A wiper shaft is rocked by a link through this arm. Take the shaft's axis and the face of its 18 mm collar, on which the arm rests, as datum. Above the collar the shaft has 36 hard teeth, 14.65 mm over their crests and 3.4 mm long, then a groove 12.9 mm across and 0.7 wide, then a rim of 13.8 mm, 0.6 high. The fixed bearing housing, 19 mm across at its end, starts 5.5 mm above the datum, behind a 0.5 mm shim. The link's ball has its centre 64 mm out and 21 mm up; it comes on a stud with an 8 mm shank and stands 10 mm above the face it is fixed to. Packed snow can put 60 N m on the shaft, and ice can try to tilt the arm off it. It works in spray; 50,000 a year.

A flat steel arm suits a progressive die, so it is 5 mm S355, 23 mm wide and zinc plated. A 6 mm step at 30°, bent to 5 mm inside radii, brings the ball to its height: 6 + 5 + 10 = 21 mm.

The hub hole is reamed to 14 mm, so the shaft's teeth cut 0.3 mm into it as it is pressed on. They can carry 36 × 0.3 × 3.4 × 7.2 × 355 MPa = 94 N m, against 60. A ring punch then sinks a 16 mm print 0.4 mm deep round the hole and drives metal into the groove, under the rim, so the arm can't lift off.

Bending across the section through the hub hole is about 60,000 / 327 = 183 MPa. A 5 mm jig hole at 49 mm is no narrower than the strip is thick, so it can be punched.

The part in CadQuery (millimetres):

```python
"""Near lever, drawn as pressed and staked on its shaft; until then its hub hole is a plain 14 mm."""

import math
import cadquery as cq

LEVER_RADIUS = 64
ARM_T, ARM_WIDE, ARM_BEND_R = 5, 23, 5  # 60 N m on the shaft takes 940 N at the ball, square to the arm
NEAR_STEP = (23, 6, 30)
RIVET_D = 8
JIG_HOLE_D, JIG_HOLE_AT = ARM_T, 49  # no narrower than the strip is thick
NEAR_LEVER_HOLES = [(JIG_HOLE_AT, JIG_HOLE_D), (LEVER_RADIUS, RIVET_D)]
HUB_HOLE, HUB_LONG, HUB_TEETH, HUB_TOOTH = 14, 3.4, 36, 0.6  # a lever's reamed hole, and the shaft's serration that cuts half its depth into it
HUB_PRESS = 0.05
HUB_BLANK = HUB_HOLE + HUB_PRESS  # the teeth are rolled up from this diameter
HUB_D = HUB_BLANK + HUB_TOOTH
STAKE_D, STAKE_DEEP, STAKE_BORE, STAKE_WIDE = 16, 0.4, 12.9, 0.7  # the print of the flat staking punch, and the shaft's groove that it fills with the lever's metal
PILOT_D = HUB_HOLE - 0.2


def flutes(d, count, deep, long):
    """The V grooves of a serration, up from z = 0, where it is d across."""
    return cq.Workplane("XY").polarArray(d / 2, 0, 360, count).polygon(4, 2 * deep).extrude(long)


def arm_outline(long):
    """Plan of the arm between two holes on x."""
    half = ARM_WIDE / 2
    side = [(-half, 4.5), (-5, half), (long + 5, half), (long + half, 4.5)]
    return side + [(x, -y) for x, y in reversed(side)]


def stepped_arm(radius, step, holes):
    start, high, angle = step
    end = start + high / math.tan(math.radians(angle))
    miter = ARM_T / 2 * math.tan(math.radians(angle / 2))
    left, right = -ARM_WIDE, radius + ARM_WIDE
    near = cq.selectors.NearestToPointSelector

    strip = (
        cq.Workplane("XZ")
        .polyline([
            (left, 0), (start + miter, 0), (end + miter, high), (right, high),
            (right, high + ARM_T), (end - miter, high + ARM_T), (start - miter, ARM_T), (left, ARM_T),
        ])
        .close()
        .extrude(ARM_WIDE, both=True)
        .edges(near((start + miter, 0, 0)) + near((end - miter, 0, high + ARM_T)))
        .fillet(ARM_BEND_R + ARM_T)
        .edges(near((start - miter, 0, ARM_T)) + near((end + miter, 0, high)))
        .fillet(ARM_BEND_R)
    )

    tall = high + ARM_T + 1
    plan = cq.Workplane("XY").polyline(arm_outline(radius)).close().extrude(tall, both=True).edges("|Z").fillet(2)
    for x, d in holes:
        plan = plan.cut(cq.Workplane("XY").moveTo(x, 0).circle(d / 2).extrude(tall, both=True))
    return strip.intersect(plan)


def ring(outer, inner, high):
    return cq.Workplane("XY", origin=(0, 0, HUB_LONG)).circle(outer / 2).circle(inner / 2).extrude(high)


result = (
    stepped_arm(LEVER_RADIUS, NEAR_STEP, [(0, HUB_D - HUB_PRESS), *NEAR_LEVER_HOLES])
    .union(flutes(HUB_D - HUB_PRESS, HUB_TEETH, HUB_TOOTH, HUB_LONG))
    .union(ring(STAKE_D, STAKE_BORE, STAKE_WIDE))
    .union(ring(STAKE_D, PILOT_D, ARM_T - HUB_LONG))
    .cut(cq.Workplane("XY", origin=(0, 0, ARM_T)).circle(STAKE_D / 2).extrude(-STAKE_DEEP))
)
```
